A trim panel on the front of a home robot carries a camera and two sets of light bars, and lies flush in a round-ended recess of the body, 45 mm high, 239 mm wide and 1.5 mm deep, where the body's radius is 152 mm. The surface there leans back by 13.4°, and the recess's walls run level from front to rear. Its floor has an opening for what hangs behind the panel, 110 mm wide and 39.5 mm high, centred 0.4 mm below the panel's centre. From the panel's centre on the outer surface, with y up, the camera's lens is at (0, −3.5) and its screws at (±13.5, −3.5), seated 10 mm behind; six bars of 4.4 × 35 mm stand at x = ±30.5, ±38.5 and ±46.5, centred at y = 1.2, on plates screwed at (±23.5, 11.2) and (±23.5, −8.8), 10.5 mm behind. All screws are 2.2 mm thread-forming; we need 20,000 a year and can't paint.

The recess fixes the skin at 1.5 mm, thin for a curved piece nearly 240 mm long. PC-ABS flows that far and stays tough, and its moulded colour needs no paint. The edge leaves 0.5 mm to the body all round, measured along the surface (0.3 mm straight sideways at the tips), and is drawn level like the recess's walls, so that the gap holds right to the back. An edge that followed the mould's line, 13.4° off the recess's level wall, would leave 0.15 mm behind the lower edge in the middle and 0.03 mm toward the ends, less than the mouldings vary. The panel must go in level too, since square to the surface its upper edge would touch; what hangs behind it passes the opening that way with 0.6 mm to spare.

The lights and the camera hang from the panel itself, so their places don't depend on how it is stuck to the body. Six slots, 0.2 mm larger than the bars on every side, let the light bars come flush.

The lens looks out through a 9 mm hole in the floor of an upright oval recess, 15 × 19 mm, which keeps it behind the surface and away from knocks.

Six bosses, 4.8 mm across, reach back to the camera and the light plates. They carry only a few grams. Their pilots are 1.75 mm and stop at least 1 mm from the front surface, so no hole shows there. Sink marks would, with plain bosses: their walls are 1.5 mm thick, as thick as the skin, where about 0.9 mm is the most that stays unseen. So the pilots run on into the skin, and a ring 1 mm wide and 0.5 mm deep is sunk into its back round each boss in place of a fillet; both take plastic from the boss's foot. The front gets a fine moulded texture, to hide what is left. The panel is built square to the body's surface at its middle, and the mould opens along that line; it parts at the front of the lower edge and at the back of the upper one, so the level edge comes free.

The model, in CadQuery:

```python
"""Front panel. Built square to the skin at its middle; its front gets a fine moulded texture, which isn't drawn."""

import math
import cadquery as cq

BELLY_R, BELLY_Z, SKIN_ARC = 187.5, 290, 1280  # the body's side is one arc: its widest radius, the height of that, and the arc's own radius
DRAFT = 0.6
RIB_R = 0.7
PANEL_Z, PANEL_H, PANEL_ANGLE, PANEL_T = 587.5, 44, 51.5, 1.5
BAR_XS, BAR_Y, BAR_W, BAR_H = (30.5, 38.5, 46.5), 1.2, 4.4, 35
LENS_Y, LENS_RECESS, CAMERA_SEAT, CAMERA_SCREWS = -3.5, (15, 19), -10, [(13.5, -3.5), (-13.5, -3.5)]
GUIDE_SEAT = -10.5
GUIDE_SCREWS = [(23.5, 10), (23.5, -10)]
RING_W, RING_DEEP = 1, 0.5  # sunk into the back of the skin round each boss, against sink marks
PILOT = {2.2: 1.75, 2.9: 2.3, 3.5: 2.8}  # holes for thread-forming screws
SIDES = (1, -1)


def sin(angle):
    return math.sin(math.radians(angle))


def cos(angle):
    return math.cos(math.radians(angle))


def skin(z, inset=0):
    """The body's radius at height z, inset under its surface."""
    return BELLY_R - SKIN_ARC + math.sqrt((SKIN_ARC - inset) ** 2 - (z - BELLY_Z) ** 2)


# The plane that touches the skin at the panel's middle: z points out, y up.
RISE = (PANEL_Z - BELLY_Z) / SKIN_ARC
PANEL = cq.Plane(origin=(0, -skin(PANEL_Z), PANEL_Z), xDir=(1, 0, 0), normal=(0, -math.sqrt(1 - RISE**2), RISE))


def in_panel(body):
    """The body as seen from the panel's plane."""
    return cq.Workplane(obj=body.val().moved(cq.Location(PANEL).inverse))


def turned(*points):
    """The solid that an outline of (radius, z) sweeps about z."""
    return cq.Workplane("XZ").polyline(points).close().revolve(360, (0, 0, 0), (0, 1, 0))


def peg(d, root, tip, draft=0):
    """A pin of diameter d at its tip, which grows toward its root by the draft."""
    grow = abs(tip - root) * math.tan(math.radians(draft))
    return turned((0, root), (d / 2 + grow, root), (d / 2, tip), (0, tip))


def at_each(spots, body):
    solid = body.val()
    return cq.Workplane("XY").pushPoints(spots).eachpoint(lambda loc: solid.moved(loc))


def bores(spots, d, mouth, floor, lead=0.5, draft=0):
    """Seats with a lead-in at the mouth; d holds at half their depth."""
    way, r, lean = math.copysign(1, mouth - floor), d / 2, abs(mouth - floor) / 2 * math.tan(math.radians(draft))
    wide = r + lean + lead
    return at_each(spots, turned((0, mouth + way / 10), (wide, mouth + way / 10), (wide, mouth), (r + lean, mouth - lead * way), (r - lean, floor), (0, floor)))


def body_of(z0, z1, inset=0):
    """The skin as a solid; its seam lies at the rear."""
    middle = (z0 + z1) / 2
    return (
        cq.Workplane("YZ")
        .moveTo(0, z0)
        .lineTo(skin(z0, inset), z0)
        .threePointArc((skin(middle, inset), middle), (skin(z1, inset), z1))
        .lineTo(0, z1)
        .close()
        .revolve(360, (0, 0, 0), (0, 1, 0))
    )


def panel_prism(root, tip):
    """The front panel's edge, a slot wrapped round the skin, as seen from the front and drawn out level."""
    half, r = PANEL_H / 2, skin(PANEL_Z)
    end = PANEL_ANGLE - math.degrees(PANEL_H / 2 / r)

    def spot(angle, rise):
        z = PANEL_Z + rise
        return (skin(z) * sin(angle), z)

    def nose(s):
        return [spot(s * (end + math.degrees(half * cos(a) / r)), s * half * sin(a)) for a in range(-90, 91, 15)]

    def edge(s):
        return [spot(s * end * k / 4, s * half) for k in range(4, -5, -1)]

    return (
        cq.Workplane("XZ", origin=(0, -root, 0))
        .spline(nose(1))
        .spline(edge(1))
        .spline(nose(-1))
        .spline(edge(-1))
        .wire()
        .extrude(tip - root)
    )


def panel_skin(inset):
    return in_panel(body_of(PANEL_Z - 40, PANEL_Z + 40, inset))


def lens_recess(grow=0):
    w, h = LENS_RECESS[0] / 2 + grow, LENS_RECESS[1] / 2 + grow
    return (
        cq.Workplane("XY", origin=(0, LENS_Y + 2, 1))
        .ellipse(w + 0.2, h + 0.2)
        .workplane(offset=-6 - grow)
        .ellipse(w - 0.7, h - 0.7)
        .loft(ruled=True)
    )


guide_screws, boss_d = [(s * x, y + BAR_Y) for s in SIDES for x, y in GUIDE_SCREWS], 4.8

part = (
    in_panel(panel_prism(60, 170))  # its edge is level, as the recess's walls are
    .cut(panel_skin(PANEL_T))
    .union(lens_recess(PANEL_T))
    .intersect(panel_skin(0))
)

# the inside corner between the lens recess and the back of the skin
part = part.edges(cq.selectors.BoxSelector((-15, LENS_Y - 13, -3), (15, LENS_Y + 17, 0), boundingbox=True)).fillet(RIB_R)

sunk = at_each(guide_screws + CAMERA_SCREWS, peg(boss_d + 0.2 + 2 * RING_W, -5, 0, DRAFT))
part = part.cut(panel_skin(PANEL_T - RING_DEEP).intersect(sunk))  # a boss, 0.2 wider at its foot, leaves the ring of this
part = part.union(at_each(guide_screws, peg(boss_d, -2.35, GUIDE_SEAT, DRAFT)))
part = part.union(at_each(CAMERA_SCREWS, peg(boss_d, -1.2, CAMERA_SEAT, DRAFT)))

part = part.cut(lens_recess())
part = part.cut(cq.Workplane("XY").center(0, LENS_Y).circle(9 / 2).extrude(-8))

bar = (
    cq.Workplane("XY", origin=(0, 0, -12))
    .box(BAR_W + 0.4, BAR_H + 0.4, 13, centered=(True, True, False))
    .edges("|Z")
    .fillet(BAR_W / 2 + 0.1)
)
part = part.cut(at_each([(s * x, BAR_Y) for s in SIDES for x in BAR_XS], bar))

part = part.cut(bores(guide_screws, PILOT[2.2], GUIDE_SEAT, -3, lead=0.3, draft=DRAFT))  # these and the next stop 1 mm from the front
part = part.cut(bores(CAMERA_SCREWS, PILOT[2.2], CAMERA_SEAT, -1.7, lead=0.3, draft=DRAFT))

result = part
```
